- Closes the round, open head of a hand-pumped laboratory dispenser. The user's palm presses on it at every stroke, with up to 30 N.
- Datum: the head's rim. The rim is 61.2 mm inside and 65.2 mm outside.
- Below the rim the bore is 61 mm. A groove 0.4 mm deep runs round it, at full depth from 2.5 to 3.3 mm down, and runs out at 4.5 mm.
- A fixed ring inside the head, 47.8 mm across, rises to 1 mm below the rim.
- A calibration piece, 43.8 mm across, normally sits 1.5 mm below the rim. The cover must stop it at rim level.
- Staff prise the cover off for calibration, at a notch in the rim 8 mm wide and 1 mm deep.
- Steam at 121 °C.
- 8,000 a year.

The cover has to take a palm, come off for calibration and go back on, so it is a flat disc with a snap skirt, moulded in PP, which stands the steam and the flexing.

The disc is 64.6 mm across, 0.3 mm inside the head's edge all round, and 2.2 mm thick. With 30 N spread over it and a modulus of 1,300 N/mm², it sags about 0.4 mm, well short of the calibration piece 1.5 mm below. Its flat underside rests on the rim and is that piece's stop.

The skirt is 4.5 mm deep and about 1.3 mm thick, and clears the inner ring. Its bead stands 0.4 mm proud to fill the groove. Going in, it is squeezed from 61.8 to 61 mm, a strain of 1.3%, which PP takes repeatedly. Two slides in the mould form the bead. The top edge is rounded 1.8 mm for the palm.

The part in OpenSCAD (millimetres):

```openscad
// Cover.

$fn = 192;

SEAT_MOUTH_D = 61;
COVER_D = 64.6;
COVER_H = 2.2;
COVER_SKIRT = 4.5;
BARB = 0.4;
COVER_TAPER = 0.2;  // on the diameter, over the cover's height
COVER_FILLET = 1.8;
eps = 0.01;

// The cover's snap bead, from above.
function barb(r, foot) =
    [[r, foot + 2.2], [r + BARB, foot + 2], [r + BARB, foot + 1.2], [r - 0.1, foot]];

// Half section of the tapered disc, with its top edge rounded.
module disc_section() {
    draft = atan(COVER_TAPER / 2 / COVER_H);
    z = COVER_H - COVER_FILLET;
    x = COVER_D / 2 - z * tan(draft) - COVER_FILLET / cos(draft);
    steps = 24;

    polygon(concat(
        [[0, 0], [COVER_D / 2, 0]],
        [for (i = [0 : steps])
            let (a = draft + (90 - draft) * i / steps)
            [x + COVER_FILLET * cos(a), z + COVER_FILLET * sin(a)]],
        [[0, COVER_H]]
    ));
}

// Half section of the skirt, reaching into the disc by eps.
module skirt_section() {
    r = SEAT_MOUTH_D / 2;
    skirt = -COVER_SKIRT;

    polygon(concat(
        [[r, eps]],
        barb(r, skirt),
        [[r - 1.3, skirt], [r - 1.4, -0.5], [r - 1.9, 0], [r - 1.9, eps]]
    ));
}

rotate_extrude() {
    disc_section();
    skirt_section();
}
```
